Lower shell of a hollow float, three to a pond skimmer. Datum: the housing's vertical axis and its deck, z = 0; y points outward. Sizes in mm.

- Upper shell: welded on, its edge at z 26.4, 0.4 above this shell's. Outline: R42 about y 117, R16 about (±34.5, 106), R24 about y 164, joined by tangent arcs R200 and R135. Its rebate, 1.2 high, starts 1.1 inside the outline.
- The upper shell's tube, 12.4 outside and 9.3 inside, ends at y 86.5, z 27.6. The way must go on down to the water.
- Housing: corner wall between radius 100.6 and 103 at the deck, leaning in 1 degree downward. Inside it a catch, 11 wide, faces down at z −34, radius 96.8 to 98.8.
- The pocket's inner wall, about y 117, goes from R39.8 at the deck to R39.4 at a ledge facing down at z −36, 22 wide. The pocket is 72 deep.
- Displace at least 0.22 litre below this shell's edge, z 26.
- Hold 20 N of lift at the outer tip; fitted by hand, outdoors.
- 90,000 a year.

A flat bottom at deck level would displace only about 0.21 litre. So outside the housing's wall the shell drops into a keel, 17 mm deep there and rising 18 degrees toward the tip, which brings about 0.245 litre.

I mould it in ASA, which stands sun and water, with 2.2 mm walls. The keel's step and a guide blade hold the corner wall between them. The blade is split, and a 42 mm strap hangs in the gap with a window over the catch. Lift at the tip pries about the nose and pulls the strap with about 105 N. The 18.7 mm² beside the window then carry 5.6 MPa; the floor above the strap bends too and needs a test.

At the nose a tongue hooks 1.6 mm under the ledge. Bending it that far strains its curved root, 3.8 mm deep, by about 1.5 × 3.8 × 1.6 / 36² = 0.7%. One slide frees its barb and another pierces the window. Ridges 0.4 mm high on the lip and the tube start the ultrasonic weld.

The model, in CadQuery:

```python
"""Float base."""

import math
import cadquery as cq

DRAFT = 1
RIB_DRAFT = 0.6
SHUT_OFF = 3.5  # draft where steel shuts on steel
PLAY = 0.3  # between mouldings that slide into each other
GATE_ROOM = 0.5  # beside a gate's vestige
NOSE_Y, NOSE_R = 75, 42
SHOULDER_X, SHOULDER_Y, SHOULDER_R = 34.5, 106, 16
TIP_Y, TIP_R = 188, 24
FLANK_R, CHEEK_R = 200, 135
FLOAT_WALL = 2.2
SEAM_Z = 26
LIP_H = 1.6
LIP_T = 1.0
RIDGE_W, RIDGE_H = 0.6, 0.4  # energy director on the lip and on the tube
KEEL_Z, KEEL_SLOPE, KEEL_R = -17, 18, 5  # depth at the housing's wall, which sets the draught; rise toward the tip; edge
BLADE_HALF, BLADE_L, BLADE_T = 35, 26, 2.2  # guide blade
CLICK_HALF, CLICK_TIP_HALF, CLICK_L, CLICK_T = 10, 8, 36, 2  # click tongue
BARB, BARB_L = 1.6, 6  # its catch and lead-in
STRAP_HALF, STRAP_L, STRAP_T, STRAP_GAP = 11, 42, 2.1, 2  # outer latch, between the halves of the blade
PORT_Y = 86.5
PORT_D = 8
PORT_WALL = 2.2
PLUG_BEAD_D = 8.8
CORNER_R = 103
WALL = 2.4
POCKET_INSET, POCKET_WALL = 0.4, 1.8  # the pocket's inner wall: inset from the float's outline, and thickness
CATCH_HALF = 5
CATCH_Z = -34
CATCH_RAMP = 10
LEAD_IN, LEAD_IN_H = 1.2, 3  # on the strap's lower end
BARB_Z = -CLICK_L - PLAY
WELD_Z = SEAM_Z + LIP_H
PORT_MOUTH_R = PLUG_BEAD_D / 2 + 0.25
CATCH_R = CORNER_R - WALL - 1.8


def lean(height, angle=DRAFT):
    return abs(height) * math.tan(math.radians(angle))


def sections(outline, *levels):
    """A ruled loft through an outline at each (height, inset)."""
    wires = [outline(inset, z).val() for z, inset in levels]
    return cq.Workplane(obj=cq.Solid.makeLoft(wires, True))


def symmetric(points):
    """The right half of an outline, closed by its mirror image."""
    return [*points, *[(-x, y) for x, y in reversed(points)]]


def turned(points, y=0):
    """A profile of (radius, height), revolved about the vertical axis at y."""
    return cq.Workplane("XZ", origin=(0, y, 0)).polyline(points).close().revolve(360, (0, 0, 0), (0, 1, 0))


def arc_middle(centre, start, end):
    return centre + ((start + end) * 0.5 - centre).normalized() * (start - centre).Length


def float_outline(inset=0, z=0):
    """Nose, shoulders and tip, joined by tangent flanks and cheeks."""
    corners = [(cq.Vector(0, NOSE_Y + NOSE_R, 0), NOSE_R), (cq.Vector(SHOULDER_X, SHOULDER_Y, 0), SHOULDER_R),
               (cq.Vector(0, TIP_Y - TIP_R, 0), TIP_R), (cq.Vector(-SHOULDER_X, SHOULDER_Y, 0), SHOULDER_R)]
    spans = []
    for (a, ra), (b, rb), r in zip(corners, corners[1:] + corners[:1], (FLANK_R, CHEEK_R, CHEEK_R, FLANK_R)):
        gap, way = (b - a).Length, (b - a).normalized()
        along = ((r - ra) ** 2 - (r - rb) ** 2 + gap ** 2) / (2 * gap)
        centre = a + way * along + cq.Vector(-way.y, way.x, 0) * math.sqrt((r - ra) ** 2 - along ** 2)
        spans.append((*[centre + (p - centre).normalized() * (r - inset) for p in (a, b)], centre))
    first = spans[-1][1]
    outline = cq.Workplane("XY", origin=(0, 0, z)).moveTo(first.x, first.y)
    for k, (start, end, centre) in enumerate(spans):
        outline = (
            outline
            .threePointArc(arc_middle(corners[k][0], spans[k - 1][1], start), start)
            .threePointArc(arc_middle(centre, start, end), end)
        )
    return outline.close()


def float_belly(inset, z1):
    """The float's lower form: a keel that rises toward the tip and steps over the housing's wall."""
    keel = cq.Plane(origin=(0, CORNER_R, KEEL_Z), xDir=(1, 0, 0), normal=(0, -lean(1, KEEL_SLOPE), 1))
    below = cq.Workplane(keel).workplane(offset=inset).rect(400, 400).extrude(-100)
    step_r = CORNER_R + GATE_ROOM + inset
    return (
        sections(float_outline, (z1 - 60, inset + lean(60)), (z1, inset))
        .cut(below)
        .faces("<Z").edges().fillet(KEEL_R - inset)
        .cut(turned([(0, inset), (step_r, inset), (step_r + lean(40), inset - 40), (0, inset - 40)]))
    )


def click_prism():
    """The click tongue's tapered outline, drawn through the float's nose."""
    outline = symmetric([(CLICK_TIP_HALF, BARB_Z - BARB_L - 1), (CLICK_HALF, 0)])
    return cq.Workplane("XZ", origin=(0, PORT_Y, 0)).polyline(outline).close().extrude(NOSE_R)


def click_tongue():
    """Curved like the nose; its barb catches under a ledge in the pocket's wall."""
    ledge = NOSE_R - POCKET_INSET - POCKET_WALL - lean(CLICK_L, RIB_DRAFT)
    face, end = ledge - PLAY, BARB_Z - BARB_L
    profile = [(face - CLICK_T - lean(end, RIB_DRAFT), 0), (face - CLICK_T, end), (face - 1, end), (ledge + BARB, BARB_Z - 1),
               (ledge + BARB, BARB_Z), (face, BARB_Z), (face, 0)]
    return turned(profile, NOSE_Y + NOSE_R).intersect(click_prism())


def taper_prism(half, z0, z1, angle):
    """Through the housing's corner: that wide to each side at z1, and wider by the angle down to z0."""
    outline = symmetric([(half + lean(z1 - z0, angle), z0), (half, z1)])
    return cq.Workplane("XZ").polyline(outline).close().extrude(-TIP_Y)


def guide_blade():
    """Slides down the inside of the housing's corner wall, in two halves beside the strap."""
    r = CORNER_R - WALL - PLAY
    return (
        turned([(r, 0), (r - BLADE_T - lean(BLADE_L, RIB_DRAFT), 0), (r - BLADE_T, -BLADE_L),
                (r - lean(BLADE_L) - 0.6, -BLADE_L), (r - lean(BLADE_L - 2), 2 - BLADE_L)])
        .intersect(taper_prism(BLADE_HALF, -BLADE_L - 1, 0, -2 * DRAFT))
        .cut(taper_prism(STRAP_HALF + STRAP_GAP, -BLADE_L - 1, 0, DRAFT))
    )


def strap_window():
    """Takes the catch on the housing's corner wall."""
    half = CATCH_HALF + lean(CATCH_RAMP, SHUT_OFF) + 2 * PLAY
    outline = symmetric([(half, CATCH_Z - PLAY), (half, CATCH_Z + 0.75 * CATCH_RAMP)])
    return cq.Workplane("XZ", origin=(0, CATCH_R - STRAP_T - 2, 0)).polyline(outline).close().extrude(-TIP_Y)


def latch_strap():
    """Takes the lift on a float in plain tension, and is pressed further onto its catch by it."""
    r, root = CATCH_R - PLAY - lean(STRAP_L + CATCH_Z, RIB_DRAFT), lean(STRAP_L, RIB_DRAFT)
    return (
        turned([(r + root, 0), (r - STRAP_T - root, 0), (r - STRAP_T, -STRAP_L), (r - LEAD_IN, -STRAP_L), (r, LEAD_IN_H - STRAP_L)])
        .intersect(taper_prism(STRAP_HALF, -STRAP_L - 1, 0, -DRAFT))
        .cut(strap_window())
    )


def weld_ridges():
    """Energy directors on the lip and on the tube's end; they melt, and the top comes down on both."""
    middle, tube, foot, crest = FLOAT_WALL - LIP_T / 2, (PORT_MOUTH_R + PORT_D / 2 + PORT_WALL) / 2, RIDGE_W / 2, 0.05
    return (
        sections(float_outline, (WELD_Z, middle - foot), (WELD_Z + RIDGE_H, middle - crest))
        .cut(sections(float_outline, (WELD_Z, middle + foot), (WELD_Z + RIDGE_H, middle + crest)))
        .union(turned([(tube - foot, WELD_Z), (tube + foot, WELD_Z), (tube + crest, WELD_Z + RIDGE_H), (tube - crest, WELD_Z + RIDGE_H)], PORT_Y))
    )


r = PORT_MOUTH_R
outer = PORT_D / 2 + PORT_WALL
base = (
    float_belly(0, SEAM_Z)
    .union(float_outline(FLOAT_WALL - LIP_T, SEAM_Z).extrude(LIP_H))  # weld lip
    .cut(float_belly(FLOAT_WALL, WELD_Z))
    .union(turned([(0, 0), (outer + lean(WELD_Z), 0), (outer, WELD_Z), (0, WELD_Z)], PORT_Y))
    .cut(turned([(0, 0), (r + lean(WELD_Z, RIB_DRAFT), 0), (r, WELD_Z), (0, WELD_Z)], PORT_Y))
    .union(weld_ridges())
    .union(guide_blade())
    .union(latch_strap())
    .union(click_tongue())
)

result = base
```
